Behind each water intake of a pool cleaner, a flap's 4.4 mm hinge rod lies in two open saddles 122 mm apart, and this part has to keep it there and stop the flap at 60° open. It is screwed down on three bosses in a row, 48 mm apart, for 2.9 mm screws; from the middle boss's top face, the rod's axis lies 7.5 mm forward and 2.5 mm down, the saddles end 0.1 mm below that face, and the flap's upper face runs 0.2 mm below the rod's axis when shut. The flow pushes the flap with less than 1 N, centred 14.5 mm from the rod's axis, dirt and pool water surround it, and 60,000 are needed a year.

One flat strip can do both jobs. It covers the saddles from above and leaves 0.3 mm over the rod, so the flap turns freely but can't climb out.

Its front edge is the stop. With the flap at 60°, its upper face passes 1.67 mm ahead of the rod's axis at the height of the strip's underside. I put the lower front edge exactly there, 9.17 mm ahead of the screw row. The front face above that edge is bevelled at 31° from upright.

The strip is 130 mm long, so it reaches 4 mm past each saddle's middle, and 2.5 mm thick. The open flap touches it only 3.0 mm from the rod's axis, so 1 N of flow becomes 1 × 14.5 / 3.0 = 4.8 N on the edge. Even if all of that pressed midway between two screws, it would bend the strip with 4.8 × 48 / 4 = 58 N mm, about 5 MPa in a section 12 mm wide. ABS bears about 40 MPa, so the thickness is ample. Three 3.2 mm holes clear the screws.

ABS is cheap and stays flat, and the piece lies in the dark inside the tray, so it needs no protection from sunlight. It moulds in a plain two-part tool without slides.

The part in build123d (millimetres):

```python
"""Flap strip. Shuts an intake flap's saddles; its front edge is the flap's stop."""

import math
from build123d import *

DRAFT = 1.0
SMALL_CLEAR = 3.2
INTAKE_TOP = 36
INTAKE_HINGE, INTAKE_PIN, INTAKE_OPEN, SADDLE_X = 70.5, 4.4, 60, 61
STRIP_Y, STRIP_T, STRIP_SCREWS = 78, 2.5, (-48, 0, 48)
INTAKE_Z = INTAKE_TOP + 0.1 + INTAKE_PIN / 2
STRIP_Z = INTAKE_Z + INTAKE_PIN / 2 + 0.3
UP = (Align.CENTER, Align.CENTER, Align.MIN)


def tan(degrees):
    return math.tan(math.radians(degrees))


def both(half):
    """A whole outline from its right half, which is listed from the bottom up."""
    return [*half, *((-u, v, r) for u, v, r in reversed(half))]


def outline(corners, grow=0.0):
    """A polygon of corners (u, v, radius), listed anticlockwise and grown all round."""
    spots, ends = [Vector(u, v) for u, v, _ in corners], []
    for k, (spot, (_, _, radius)) in enumerate(zip(spots, corners)):
        come, go = (spot - spots[k - 1]).normalized(), (spots[(k + 1) % len(spots)] - spot).normalized()
        turn = math.atan2(come.cross(go).Z, come.dot(go))
        out = (come + go).normalized().cross(Vector(0, 0, 1))
        spot += out * (grow / math.cos(turn / 2))
        radius = radius and max(radius + math.copysign(1, turn) * grow, 0.3)
        back = radius * abs(math.tan(turn / 2))
        ends.append((spot - come * back, spot - out * math.copysign(radius, turn) * (1 / math.cos(turn / 2) - 1), spot + go * back))
    edges = []
    for (start, crown, end), after in zip(ends, ends[1:] + ends[:1]):
        edges += [Edge.make_three_point_arc(start, crown, end)] if (end - start).length > 1e-6 else []
        edges.append(Edge.make_line(end, after[0]))
    return Face(Wire(edges))


def ruled(*faces):
    return Solid.make_loft([face.outer_wire() for face in faces], ruled=True)


def drafted(plane, corners, height, draft=DRAFT, grow=0.0):
    """A prism on a plane that narrows by its draft as it leaves the plane."""
    return ruled(plane * outline(corners, grow), plane.offset(height) * outline(corners, grow - abs(height) * tan(draft)))


edge = INTAKE_HINGE - (STRIP_Z - INTAKE_Z) / tan(INTAKE_OPEN) - 0.2 / math.sin(math.radians(INTAKE_OPEN))
with BuildPart() as strip:
    add(drafted(Plane.XY, both([(SADDLE_X + 4, edge - STRIP_Y, 1), (SADDLE_X + 4, 4.5, 4)]), STRIP_T))
    split(bisect_by=Plane((0, edge - STRIP_Y, 0), z_dir=Vector(0, -1, 0).rotate(Axis.X, -31)), keep=Keep.BOTTOM)
    with Locations(*((x, 0) for x in STRIP_SCREWS)):
        Cylinder(SMALL_CLEAR / 2, STRIP_T, align=UP, mode=Mode.SUBTRACT)

result = strip.part
```
